- Body of a servo motor: holds the stator, joins both end shields and sheds about 45 W to still air at 40 °C.
- Datum: axis and rear face, z = 0; front face at z = 80.
- Stator: steel, Ø98.17 (+0.06/-0.04), z = 20 to 56. It must not turn under 6 N m at 95 °C.
- Shield spigots, 6 long: Ø98.96 rear, Ø96.96 front. At each end, M5 screws at (49, -30) and every quarter turn, and a 3 mm dowel at radius 52.5, 225°.
- Stator's clocking pin: Ø3, from the top at z = 41.
- Connector pedestal on a flat top 55 above the axis, centred at z = 19: M3 screws at ±4 along, ±8.2 across; M4 earth screw at z = 25.5; Ø10 lead hole at z = 14.
- Customer's M8 screws run past the corners at radius 65; heads Ø13.
- Room: 110 square.
- Coolant splash. 20,000 a year.

The section is the same from end to end, so I extrude it in 6063-T6 and saw it to 80 mm.

- **Bore:** 98 H7 makes the stator 0.095 to 0.23 mm tight, which grips to about 105 °C. At 180 °C the bore grows by 0.37 mm and the stack drops in. The seats step from 99 to 98 to 97 mm, so one tool reaches all from the rear, and the last step stops the stack.
- **Grooves:** each side has five a half, 3.2 wide. The inner three are 3.5, 5 and 7 deep: they follow the round bore and leave a little over 3 mm above the stator. The outer two are only 2 deep, because the M5 threads lie below them on one half of each side.
- **Top:** the innermost grooves are left out, for a flat under the pedestal.
- **Corners:** notched so that the walls stay at least 9.4 mm from the M8 axes, clear of the 6.5 mm head radius.

The model, in CadQuery:

```python
"""Housing. z = 0 is the rear face."""

import math
import cadquery as cq

FRAME = 110
CORE_DRAFT = 2.5
DRILL_POINT = 140
FLANGE_T = 12
TIE_AT = (49, -30)  # one of the four M5 screws at each end
TIE_THREAD = 14
DOWEL_R = 52.5
DOWEL_ANGLE = 225
DOWEL_D = 3
DOWEL_L = 8
HOUSING_L = 80
HOUSING_END = -FLANGE_T - HOUSING_L
BAND, GROOVE_W, FIN_PITCH = 20, 3.2, 5.2
GROOVE_DEPTHS = (3.5, 5, 7, 2, 2)  # from the band outward; the last two lie over the screws
SIDE_HALF = BAND / 2 + len(GROOVE_DEPTHS) * FIN_PITCH
NOTCH_ROOT = 42.5
FLUTES, FLUTE_FIRST, FLUTE_PITCH, FLUTE_W, FLUTE_DEEP = 3, 45, 3.4, 1.8, 0.8
FRONT_SEAT = 97
STATOR_SEAT = 98
REAR_SEAT = 99
REAR_SEAT_L = 8
LEAD_HOLE = 10
POWER_AT = -73
PEDESTAL_SCREW_AT = (4, 8.2)
LEAD_AT, EARTH_AT = (-5, 0), (6.5, 0)  # lead hole and earth screw, from the pedestal's middle
STACK_FRONT = -36
PIN_AT = -51
PITCHES = {3: 0.5, 4: 0.7, 5: 0.8, 6: 1}


def turned(x, y, degrees):
    a = math.radians(degrees)
    return x * math.cos(a) - y * math.sin(a), x * math.sin(a) + y * math.cos(a)


def pattern(x, y, count=4, start=0):
    return [turned(x, y, start + 360 * k / count) for k in range(count)]


def lean(height, degrees=CORE_DRAFT):
    return abs(height) * math.tan(math.radians(degrees))


TIES = pattern(*TIE_AT)
PEDESTAL_SCREWS = [(x * PEDESTAL_SCREW_AT[0], y * PEDESTAL_SCREW_AT[1]) for x, y in ((1, 1), (-1, 1), (-1, -1), (1, -1))]
DOWEL_AT = turned(DOWEL_R, 0, DOWEL_ANGLE)


def outline(corners):
    """A closed section through rounded corners (x, y, radius)."""
    section = cq.Workplane("XY")
    for k, (x, y, r) in enumerate(corners):
        corner = cq.Vector(x, y)
        back = (cq.Vector(*corners[k - 1][:2]) - corner).normalized()
        ahead = (cq.Vector(*corners[(k + 1) % len(corners)][:2]) - corner).normalized()
        half = back.getAngle(ahead) / 2
        start = corner + back * (r / math.tan(half))
        middle = corner + (back + ahead).normalized() * (r / math.sin(half) - r)
        end = corner + ahead * (r / math.tan(half))
        section = section.lineTo(start.x, start.y) if k else section.moveTo(start.x, start.y)
        section = section.threePointArc((middle.x, middle.y), (end.x, end.y))
    return section.close()


def revolved(corners):
    """A round body from its half section, as corners (radius, z)."""
    return cq.Workplane("XZ").polyline(corners).close().revolve(360, (0, 0, 0), (0, 1, 0))


def point(d):
    return lean(d / 2, 90 - DRILL_POINT / 2)


def drilled(d, depth):
    """A blind hole from z = 0 down."""
    return revolved([(0, 1), (d / 2, 1), (d / 2, -depth), (0, -depth - point(d))])


def tapped(d, depth):
    """A blind thread from z = 0 down, drilled three pitches deeper."""
    core, end = d - PITCHES[d], depth + 3 * PITCHES[d]
    return revolved([(0, 1), (d / 2, 1), (d / 2, -depth), (core / 2, -depth), (core / 2, -end), (0, -end - point(core))])


def from_below(z, spots):
    return [cq.Location((x, y, z), (180, 0, 0)) for x, y in spots]


def from_above(z, spots):
    return [cq.Location((x, y, z)) for x, y in spots]


def housing_corners():
    """The extruded section. On top the two innermost grooves give way to a platform."""
    half, corners = FRAME / 2, []
    for side in range(4):
        run = []
        for k, deep in enumerate(GROOVE_DEPTHS):
            if k or side != 1:
                y = BAND / 2 + k * FIN_PITCH
                run += [(half, y, 0.6), (half - deep, y, 1), (half - deep, y + GROOVE_W, 1), (half, y + GROOVE_W, 0.6)]
        run.append((half, SIDE_HALF, 0.8))
        for k in reversed(range(FLUTES)):
            x, floor = FLUTE_FIRST + k * FLUTE_PITCH, SIDE_HALF - FLUTE_DEEP
            run += [(x + FLUTE_W / 2, SIDE_HALF, 0.35), (x + FLUTE_W / 2, floor, 0.35), (x - FLUTE_W / 2, floor, 0.35), (x - FLUTE_W / 2, SIDE_HALF, 0.35)]
        run.append((NOTCH_ROOT, SIDE_HALF, 1))
        corners += [(*turned(x, y, 90 * side), r) for x, y, r in [(x, -y, r) for x, y, r in reversed(run)] + run]
    return corners


def housing_bore():
    """Corners (radius, z) of the seats of rear shield, stator and flange"""
    shoulder, front, rear, stator = STACK_FRONT - HOUSING_END, FRONT_SEAT / 2, REAR_SEAT / 2, STATOR_SEAT / 2
    return [(rear + 0.4, 0), (rear, 1), (rear, REAR_SEAT_L), (stator, REAR_SEAT_L + 1), (stator, shoulder), (front, shoulder), (front, HOUSING_L - 1), (front + 0.4, HOUSING_L)]


PLATFORM = cq.Plane(origin=(0, FRAME / 2, POWER_AT - HOUSING_END), xDir=(0, 0, 1), normal=(0, 1, 0))

housing = outline(housing_corners()).extrude(HOUSING_L)
housing = housing.cut(revolved([(0, 0), *housing_bore(), (0, HOUSING_L)]))

tie_hole = tapped(5, TIE_THREAD).val()
for place in from_above(HOUSING_L, TIES) + from_below(0, TIES):
    housing = housing.cut(cq.Workplane(obj=tie_hole.moved(place)))

dowel_hole = drilled(DOWEL_D, DOWEL_L / 2 + 0.5).val()
for place in from_above(HOUSING_L, [DOWEL_AT]) + from_below(0, [DOWEL_AT]):
    housing = housing.cut(cq.Workplane(obj=dowel_hole.moved(place)))

housing = (
    housing.copyWorkplane(cq.Workplane(PLATFORM))
    .pushPoints([LEAD_AT])
    .hole(LEAD_HOLE, 10)
    .pushPoints(PEDESTAL_SCREWS)
    .hole(3, 10)  # M3
    .pushPoints([EARTH_AT])
    .hole(4, 10)  # M4
    .pushPoints([(PIN_AT - POWER_AT, 0)])  # the stator's clocking pin
    .hole(DOWEL_D, 10)
)

result = housing
```
